An operator steers a lifting tool by a handle clamped on its square post. The post is a sealed vacuum vessel, so it can't be drilled. This is the half of the clamp on the side away from the handle.

- Post: 76.2 mm square, corners rounded 7 mm.
- The front half lies on the opposite face. It is 12.7 mm thick and has M8 threads 28 mm above and below the handle's centre, 46 mm to each side of the post's middle.
- Four M8 × 100 screws join the halves.
- Someone may lean on the handle with 300 N, 196 mm from the post's axis; the clamp must not open or creep.
- It is painted, used indoors, and 60 are needed a year.

The screws must pass beside the post, so this half works as a short beam pressed against the tube. Leaning gives 59 N·m. Over the 56 mm between the screw rows that is about 525 N a screw, so 5 kN of preload in each keeps the joint shut.

That preload bends the plate more than the operator does. The screws stand 15 mm outside the flat of the post, and two of them at 5 kN give 149 N·m. A section 85 by 12.7 mm sees 65 MPa, comfortable for S235.

The plate is laser-cut, 85 by 116 mm with 8 mm corners, so no sharp point meets a hand. Four 9 mm holes let the screws through. With 12.7 mm here and 76.2 mm of post, 11 mm of a 100 mm screw remain for the front half's thread.

The part in OpenSCAD (millimetres):

```openscad
// Clamp back.

$fn = 96;

medium_t = 12.7;
clear_8 = 9;
clamp_h = 85;
clamp_w = 116;
clamp_screw = [28, 46];
corner_r = 8;
eps = 0.01;

hole = clear_8;

module corners(x, y) {
    for (i = [-1, 1], j = [-1, 1])
        translate([i * x, j * y, 0]) children();
}

module rounded_rectangle(x, y, r) {
    offset(r) square([x - 2 * r, y - 2 * r], center = true);
}

difference() {
    linear_extrude(medium_t) rounded_rectangle(clamp_h, clamp_w, corner_r);
    corners(clamp_screw[0], clamp_screw[1])
        translate([0, 0, -eps]) cylinder(d = hole, h = medium_t + 2 * eps);
}
```
